A vehicle's safety bumper slides back on two 16 mm rods. Each rod needs an end piece that stops the bumper's way out and works a switch. All sizes are from the rear face of the bracket that the rod passes through.

At rest the rod ends level with that face, in a 17.5 mm hole, and springs pull your piece against the bracket with about 20 N. The rod's end is tapped M8, 20 mm deep. When the bumper is hit, rod and end piece move rearward by up to 60 mm.

The switch's plunger points at the rod's axis, 65.1 mm behind the face. It is 7 mm across with a round tip, which rests 8.5 mm from the axis and can be pushed in by 12 mm. About 1.5 mm of push opens the contacts. They must open within 3 mm of bumper travel and stay open to the end of the stroke. We need 400 a year.

The switch has to be forced open by solid metal, and held there. A turned sleeve with a tapered tail does both, and being round it works at any angle on the rod.

The body is 24 mm across, so it rests on the bracket round the 17.5 mm hole. It is 66 mm long, and its tail ends about 1 mm behind the plunger's middle. The last 7 mm taper at 30° from 24 to 16 mm. With the piece centred on the rod, the plunger is pushed in by tan 30° = 0.6 mm at rest, and by 4 × tan 30° = 2.3 mm after three millimetres of travel. After that it rides on the cylinder, 3.5 mm in, well short of its 12 mm limit. At 60 mm of stroke it is still 5 mm from the front end.

A 9 mm bore takes a long M8 screw into the rod's end. Nothing else centres the piece, so it can sit 0.5 mm off the axis, away from the switch. With a 65 mm body, whose tail would end just where the plunger waits, 3 mm of travel would then lift the plunger only 1.2 mm, and the contacts would open at about 3.5 mm, 0.5 mm too late. That is why the body is 66 mm long: 3 mm of travel lift the plunger by at least 4 × tan 30° − 0.5 = 1.8 mm, and at rest it is pushed in by at most tan 30° + 0.5 = 1.1 mm, which leaves the contacts closed. Free-cutting steel suits the lathe, and zinc plating keeps the sliding surface from rusting.

CAD program (CadQuery, mm):

```python
"""Trip cone."""

import math
import cadquery as cq

CLEAR = {3: 3.4, 4: 4.5, 5: 5.5, 6: 6.6, 8: 9, 10: 11}  # ISO 273 medium
CONE_D, CONE_L, CONE_RISE, CONE_ANGLE = 24, 66, 4, 30  # long enough to open the switch in time when the piece sits off the axis

r = CONE_D / 2
cone = (
    cq.Workplane("XZ")
    .polyline([
        (CLEAR[8] / 2, 0),
        (r - 0.5, 0),
        (r, 0.5),
        (r, CONE_L - CONE_RISE / math.tan(math.radians(CONE_ANGLE))),
        (r - CONE_RISE, CONE_L),
        (CLEAR[8] / 2, CONE_L),
    ])
    .close()
    .revolve(360, (0, 0, 0), (0, 1, 0))
)

result = cone
```
